- Bracket that joins a track's gearmotor, the track itself and a frame tube on a field robot. One each side, 10 a year.
- Datum: the gearmotor's output axis, x forward, z up.
- Gearmotor: 45 mm pilot on the datum, and four M6 threads on a 33 mm radius at 10, 100, 190 and 280 degrees. Its case is rounded at 45 mm round the datum and at 62 mm round (-40, 28).
- Track: three standoffs with 14 mm spigots at (-309, -185), (-325, -32) and (-120, 9). They must hold the track's shaft bearing in line with the gearmotor.
- Frame tube: 84 mm flange at (-229, -1), with four clearance holes for M6 on a 34 mm radius, at 45 degrees to the axes.
- Loads: 110 N m peak motor torque and 750 N of track pull.
- Mud and stones.

Everything that must stay in line meets in this plate, so it is one flat piece of 8 mm steel with no folds. The outline is a taut band round the gear case, the tube flange and 20 mm radii at the two far standoffs.

The blank is laser-cut with undersized holes. The motor seat, 45.02 mm, and the three 14 mm spigot holes are then finished in one set-up. Laser-cut holes alone would leave the track's bearing out of line with the gearbox.

The peak torque of 110 N m loads each of the four motor screws with 110 / (4 x 0.033) = 830 N. They pass through 6.6 mm holes. The tube flange's screws need thread in the plate, and 8 mm gives M6 more than its own diameter. A three-cornered window between tube and lower standoff takes out weight where no joint needs the metal. Powder coat protects it, with the fits masked.

The model, in CadQuery:

```python
"""Front bracket, drawn in the robot's side view: x forward, y up (the brief's z). The brief's datum, the gearmotor's output axis, is at DRIVE, not at the origin."""

import math
import cadquery as cq

CLEAR = {3: 3.4, 4: 4.5, 5: 5.5, 6: 6.6, 8: 9, 10: 11, 12: 12.2}
DRIVE = (945, 270)
FRONT_STANDOFFS = [(636, 85), (620, 238), (825, 279)]
SPIGOT_D = 14
BRACKET_T = 8
MOTOR_AXIS = (905, 298)
MOTOR_LEAN = math.degrees(math.atan2(MOTOR_AXIS[1] - DRIVE[1], MOTOR_AXIS[0] - DRIVE[0]))
GEAR_R = 62
GEAR_NOSE_R = 45
GEAR_PILOT = 45
GEAR_SCREW_R = 33
FRONT_TUBE = (716, 269)
COLLAR_D = 84
COLLAR_SCREW_R = 34


def polar(radius, degrees, centre=(0, 0)):
    return centre[0] + radius * math.cos(math.radians(degrees)), centre[1] + radius * math.sin(math.radians(degrees))


def ring_of(radius, count, start=0, centre=(0, 0)):
    return [polar(radius, start + 360 * k / count, centre) for k in range(count)]


def band(*circles):
    """The outline of a taut string round circles (x, y, r), listed anticlockwise."""
    ways = [math.degrees(math.atan2(b[1] - a[1], b[0] - a[0]) - math.acos((a[2] - b[2]) / math.dist(a[:2], b[:2]))) for a, b in zip(circles, circles[1:] + circles[:1])]
    string = cq.Workplane("XY").moveTo(*polar(circles[0][2], ways[-1], circles[0]))
    for k, (c, way) in enumerate(zip(circles, ways)):
        before, after = ways[k - 1], circles[(k + 1) % len(circles)]
        string = string.threePointArc(polar(c[2], before + (way - before) % 360 / 2, c), polar(c[2], way, c))
        string = string.lineTo(*polar(after[2], way, after))
    return string.close()


GEAR_SEAT = GEAR_PILOT + 0.02


def collar_screws(tube):
    return ring_of(COLLAR_SCREW_R, 4, 45, tube)


GEAR_SCREWS = ring_of(GEAR_SCREW_R, 4, MOTOR_LEAN + 45, DRIVE)

low, high, _ = FRONT_STANDOFFS

# lightening window
window = (
    cq.Workplane("XY")
    .polyline([(645, 112), (830, 215), (640, 215)])
    .close()
    .extrude(BRACKET_T)
    .edges("|Z")
    .fillet(10)
)

result = (
    band((*low, 20), (*DRIVE, GEAR_NOSE_R), (*MOTOR_AXIS, GEAR_R), (*FRONT_TUBE, COLLAR_D / 2), (*high, 20))
    .extrude(BRACKET_T)
    .cut(window)
    .faces(">Z")
    .workplane(origin=(0, 0, 0))
    .pushPoints([DRIVE])
    .hole(GEAR_SEAT)
    .pushPoints(GEAR_SCREWS)
    .hole(CLEAR[6])
    .pushPoints(FRONT_STANDOFFS)
    .hole(SPIGOT_D)
    .pushPoints(collar_screws(FRONT_TUBE))
    .hole(6)
)
```
